- The fixed gear in a camera's turning joint. A small gear motor walks round it and so turns the camera.
- Datum: the underside of the motor's plate, downward negative.
- Pinion: brass, 12 teeth, module 0.5, shifted out by 0.3, face -2.4 to -0.2, on an axis 13 mm from the joint's.
- Wanted: about 60 degrees a second at the joint from a motor of 33 rpm.
- The gear sits on a wavy tolerance ring, 15 mm inside and 16 mm outside, on a fixed hub. The ring slips at 0.15 N m when someone turns the camera by hand, and the gear then rubs on it.
- Room: from the plate down to the hub's flange at -2.6; 12.6 mm radius, where the heads of the gear motor's screws pass under the plate.
- Dry and sealed, but not to be opened for years.
- 120 a year, two in each camera.

33 rpm is 198 degrees a second, so the joint needs a ratio near 3.3. On 13 mm centres with a 12-tooth pinion that is 40 teeth, and 59 degrees a second.

The tolerance ring limits the load: 0.15 N m at 10 mm radius is 15 N on a tooth. Strength hardly matters; wear in the bore does. I take stainless 316, which is harder than brass and doesn't gall against the brass pinion. Against the stainless ring it can gall, so the bore needs grease.

The gear is a plain ring, turned and then hobbed, with a 16 mm bore. It is 2.4 mm wide, covers the pinion's whole face and stays 0.2 mm below the plate.

The teeth are shifted in by 0.3 to suit the pinion. That leaves 1.2 mm between root and bore. A 0.3 mm chamfer at the lower end leads the gear onto the ring.

The model, in CadQuery:

```python
"""Sun gear."""

import math
import cadquery as cq

LEAD_IN = 0.3
FINE_MODULE = 0.5
SUN_TEETH = 40
SHIFT = 0.3
FINE_BACKLASH = 0.05
SUN_Z = (-2.6, -0.2)
SUN_BORE = 16


def polar(radius, angle):
    return radius * math.cos(math.radians(angle)), radius * math.sin(math.radians(angle))


def tip_radius(teeth, module, shift=0.0):
    return module * (teeth / 2 + 1 + shift)


def cut_teeth(body, teeth, z0, z1, module, shift, backlash):
    """Cuts the gaps of a 20 degree involute spur gear; a tooth stands on +X."""
    pressure = math.radians(20)
    pitch_r = module * teeth / 2
    base, root, tip = pitch_r * math.cos(pressure), pitch_r - module * (1.25 - shift), tip_radius(teeth, module, shift) + 0.05
    thickness = module * (math.pi / 2 + 2 * shift * math.tan(pressure)) - backlash

    def flank(r, side):
        roll = math.acos(min(base / r, 1))
        half = thickness / 2 / pitch_r + math.tan(pressure) - pressure - math.tan(roll) + roll
        return polar(r, side * (180 / teeth - math.degrees(half)))

    start = max(base, root + 0.1 * module)
    middle = 0.6 * start + 0.4 * tip
    gap = (
        cq.Workplane("XY", origin=(0, 0, z0))
        .moveTo(*flank(root, -1))
        .lineTo(*flank(start, -1))
        .threePointArc(flank(middle, -1), flank(tip, -1))
        .threePointArc((tip + 0.2, 0), flank(tip, 1))
        .threePointArc(flank(middle, 1), flank(start, 1))
        .lineTo(*flank(root, 1))
        .close()
        .extrude(z1 - z0)
        .val()
    )
    gaps = cq.Workplane("XY").polarArray(0, 180 / teeth, 360, teeth).eachpoint(lambda loc: gap.moved(loc))
    return body.cut(gaps)


tip, (z0, z1) = tip_radius(SUN_TEETH, FINE_MODULE, -SHIFT), SUN_Z
blank = (
    cq.Workplane("XY", origin=(0, 0, z0))
    .circle(tip)
    .circle(SUN_BORE / 2)
    .extrude(z1 - z0)
    .faces("<Z")
    .edges(cq.selectors.RadiusNthSelector(0))
    .chamfer(LEAD_IN)
)

result = cut_teeth(blank, SUN_TEETH, z0, z1, FINE_MODULE, -SHIFT, FINE_BACKLASH)
```
